- A track unit rocks on a pin that stands out sideways from a tubular steel leg. This part seats the pin in the leg.
- Datum: the leg's outboard face. The leg is 50 mm thick with 4 mm walls. A 10 mm plate lies on that face. Openings in both are cut to suit this part.
- Pin: its spigot is 29.9 mm in diameter and 57 mm long. A 50 mm collar bears on this part's outboard end, and must start inside the plate, 4 mm from the datum.
- Inboard, a 50 mm washer and an M16 bolt draw the pin tight, with about 70 kN.
- Load: 3.8 kN upward, 81 mm outboard of the collar's seat.
- Leg and plate are S355. The assembly is coated, and works in mud.
- Quantity: 200 a year.

Two 4 mm tube walls cannot hold a cantilevered pin, nor stand 70 kN of clamping. A thick sleeve right through the leg does both. It is turned from S355 bar, which welds to the leg and gives square end faces.

The bore is 30.1 mm, 0.2 over the spigot, so the pin goes in by hand and the clamped collar holds it. Bore and end faces must be masked from the coat: 0.08 mm of it on the bore's wall would take 0.16 of the 0.2, and under the clamped faces it would creep and slacken the bolt. The bare steel must be greased as the pin goes in, or mud and rust would seize it there. The outside is 50 mm, the same as collar and washer, so both bear on the full ring. Less the lead-ins, its area is 1,126 mm², and the clamping stress 70,000 / 1,126 = 62 MPa.

The length is 58 mm. The sleeve starts 4 mm proud of the leg's inboard face, which leaves a corner for a weld, and ends 4 mm into the plate, where the collar seats. A plain, close opening in the plate would leave no room for a weld at that end, and the 4 mm inboard wall alone would take 3.8 x 133 = 505 N m in bending. So the outboard end is welded to the leg too, with a 3 mm fillet before the plate goes on, and the plate's designer is asked to bevel its opening 5 mm on the leg's side to clear it. The bevel is deeper than the sleeve's 4 mm in the plate, so the sleeve no longer centres it: a dummy pin in the bore, with a 50 mm collar, does so while the plate is welded. The two walls, 46 mm apart, then take the moment as a couple, with at most 505 / 0.046 = 11 kN on a weld of 330 mm², or 33 MPa. The sleeve is 1 mm longer than the spigot, so the washer pulls on the sleeve and not on the pin's end. Lead-ins of 0.5 mm ease the pin in. The model below shows only the bare sleeve; its comments give the welds, the masking and the grease.

CAD program (build123d, mm):

```python
"""Leg sleeve. Its axis is z; its inboard end lies on z = 0, and the leg's outboard face at z = 54."""

from build123d import *

LEAD_IN = 0.5
SLEEVE_D, SLEEVE_BORE, SLEEVE_L = 50, 30.1, 58
LEG_SLEEVE = (SLEEVE_D, SLEEVE_BORE, SLEEVE_L)


def ring_steps(d, bore, length):
    return (0, (d, length)), (0, (bore, length))


def rounded(points, radius):
    """A polygon with rounded corners; a third number in a point is that corner's own radius."""
    with BuildSketch() as sketch:
        with BuildLine():
            Polyline([p[:2] for p in points], close=True)
        make_face()
        for p in points:
            if r := (p[2] if len(p) > 2 else radius):
                fillet(sketch.vertices().sort_by_distance((*p[:2], 0))[0], r)
    return sketch.sketch


def contour(steps, bore=False):
    """(diameter, z) along a turned face, with a lead-in on each edge that stands out; a shoulder's edge stays sharp."""
    z, c, way = steps[0], LEAD_IN, 1 if bore else -1
    points = []
    for k, (d, end) in enumerate(steps[1:], 1):
        points += [(d + way * 2 * c, z), (d, z + c)] if k == 1 or (steps[k - 1][0] - d) * way > 0 else [(d, z)]
        points += [(d, end - c), (d + way * 2 * c, end)] if k == len(steps) - 1 or (steps[k + 1][0] - d) * way > 0 else [(d, end)]
        z = end
    return points


def half_section(outside, inside=None, grooves=()):
    bore = contour(inside, True) if inside else [(0, outside[0]), (0, outside[-1][1])]
    with BuildSketch(Plane.XZ) as sketch:
        add(rounded([(d / 2, z) for d, z in contour(outside) + bore[::-1]], 0))
        for d, z0, z1 in grooves:
            with Locations((d / 2, z0)):
                Rectangle(d, z1 - z0, align=Align.MIN, mode=Mode.SUBTRACT)
    return sketch.sketch


# Welded to the leg at both ends; outboard with a 3 mm fillet, before the plate goes on
# Bore and end faces are masked from the coat, and greased as the pin goes in
sizes = LEG_SLEEVE

with BuildPart() as part:
    revolve(half_section(*ring_steps(*sizes)), Axis.Z)

result = part.part
```
